Each arm of a crop-spraying drone leaves the body through a two-part plastic shell, and this piece closes the gap round the arm against rain, dust and spray drift. Measured from the arm's axis, the arm is 42 mm square with 6 mm corners; the shell's opening is 49 mm high, 50.2 mm wide at the horizontal seam that halves it and 49 mm wide at top and bottom, with 8 mm corners, in a 2.4 mm wall that stands square to the arm within 1.5° and is flat for at least 30 mm above and below the axis and 44 mm to each side. It slides along the arm before the shell closes, carries no load but the arm's tremor, and is needed 2,000 times a year.

The piece has to grip a square arm and fill an opening that comes in two halves, so it should be soft. I mould it in EPDM, which stands weather and wet chemicals. The hole is 41.6 mm square, 0.4 mm under the arm, so it holds itself in place by its own stretch.

The neck has the outline of the shell's opening, including the slight widening at the seam, and the two halves close round it. It is 6 mm deep, so it passes right through the 2.4 mm wall, and 3.7 to 4.3 mm thick along its sides and about 4.5 mm at its corners.

Outside, a 3 mm flange of 68 x 58 mm covers the joint. It overlaps the opening by 4.5 mm above and below and by about 9 mm at the sides, and stays on the flat of the wall. Its outer edge is rounded by 1.5 mm. Nothing is undercut along the arm's axis, so a plain two-part mould opens that way.

The part in CadQuery (millimetres):

```python
"""Arm collar. Z runs outward along the arm's axis, from the flange's inner face; y points up."""

import cadquery as cq

STRETCH = 0.4  # the hole is this much smaller than the arm, so that the rubber grips
COLLAR_W, COLLAR_H, COLLAR_T, COLLAR_NECK = 68, 58, 3, 49
ARM_SQUARE = 42
ARM_CORNER = 6


def collar_neck():
    """The opening for an arm, which the seam halves; it narrows upward and downward for draft."""
    half = COLLAR_NECK / 2
    points = [
        (half + 0.6, 0),
        (half, half),
        (-half, half),
        (-half - 0.6, 0),
        (-half, -half),
        (half, -half),
        (half + 0.6, 0),
    ]
    return cq.Sketch().polygon(points).vertices(">Y or <Y").fillet(ARM_CORNER + 2).reset()


neck = cq.Workplane("XY").placeSketch(collar_neck()).extrude(-6)
hole = (
    cq.Workplane("XY")
    .box(ARM_SQUARE - STRETCH, ARM_SQUARE - STRETCH, 2 * 8)
    .edges("|Z")
    .fillet(ARM_CORNER - STRETCH / 2)
)
collar = (
    cq.Workplane("XY")
    .box(COLLAR_W, COLLAR_H, COLLAR_T, centered=(True, True, False))
    .edges("|Z")
    .fillet(ARM_CORNER + 3)
    .faces(">Z")
    .edges()
    .fillet(1.5)
    .union(neck)
    .cut(hole)
)

result = collar
```
